Air at up to 0.7 MPa, with 1.05 MPa at proof, pushes on this part and so turns the shaft of a small rotary table. It stands on an 8 mm hub in a slot 1.6 mm wide, with a 7 mm straight length, whose floor is 1.5 mm from the axis, and it reaches toward a chamber 24 mm in bore and 13 mm long with 2 mm corner radii. Rubber moulded over it needs 1.4 mm to bore and floors and must not peel off as the load reverses at each stroke; 3,000 a year are wanted, and the shaft is of stainless steel 420, hardened.

The pressure acts on 8 × 13 mm, which makes 73 N centred 4 mm outside the hub. A 1.5 mm plate with a 7 mm root then sees 73 × 4 / 2.6 = about 110 MPa, and 170 MPa at proof. It is made of stainless 420, so that one heat treatment suits plate and shaft.

Flat sheet and a plain outline make laser cutting the natural process; tumbling takes off the edges. The tongue is 7 mm long and reaches the slot's floor, with 0.05 mm a side for braze. Outside the hub the plate is 10.2 mm long and ends 10.6 mm from the axis, with 0.6 mm corners, so the rubber has an even 1.4 mm all round.

Two 2 mm holes, 7.5 mm from the axis, let the rubber on both faces join through the plate. Bond alone would have to resist the reversing load otherwise.

The part in build123d (millimetres):

```python
"""Vane."""

from build123d import *

CHAMBER_D, CHAMBER_L, CHAMBER_CORNER = 24, 13, 2
CHAMBER_R = CHAMBER_D / 2
SEAL_SEAT = 1.4
HUB_D = 8
VANE_T = 1.5
TONGUE_L = 7
TONGUE_X = 1.5
KEY_HOLE_D, KEY_HOLES = 2, [(7.5, 2), (7.5, -2)]  # the rubber keys through the vane


def paddle(inner, gap):
    """The chamber's half section from x = inner outward, `gap` short of bore and floors."""
    with BuildSketch(Plane.XZ, mode=Mode.PRIVATE) as outline:
        with Locations((inner, 0)):
            Rectangle(CHAMBER_R - gap - inner, CHAMBER_L - 2 * gap, align=(Align.MIN, Align.CENTER))
        fillet(outline.vertices().group_by(Axis.X)[-1], CHAMBER_CORNER - gap)
    return outline.sketch


with BuildPart() as vane:
    extrude(paddle(HUB_D / 2, SEAL_SEAT), VANE_T / 2, both=True)
    with Locations((TONGUE_X, 0, 0)):
        Box(HUB_D / 2 - TONGUE_X, VANE_T, TONGUE_L, align=(Align.MIN, Align.CENTER, Align.CENTER))
    with Locations(Plane.XZ), Locations(*KEY_HOLES):
        Hole(KEY_HOLE_D / 2)

result = vane.part
```
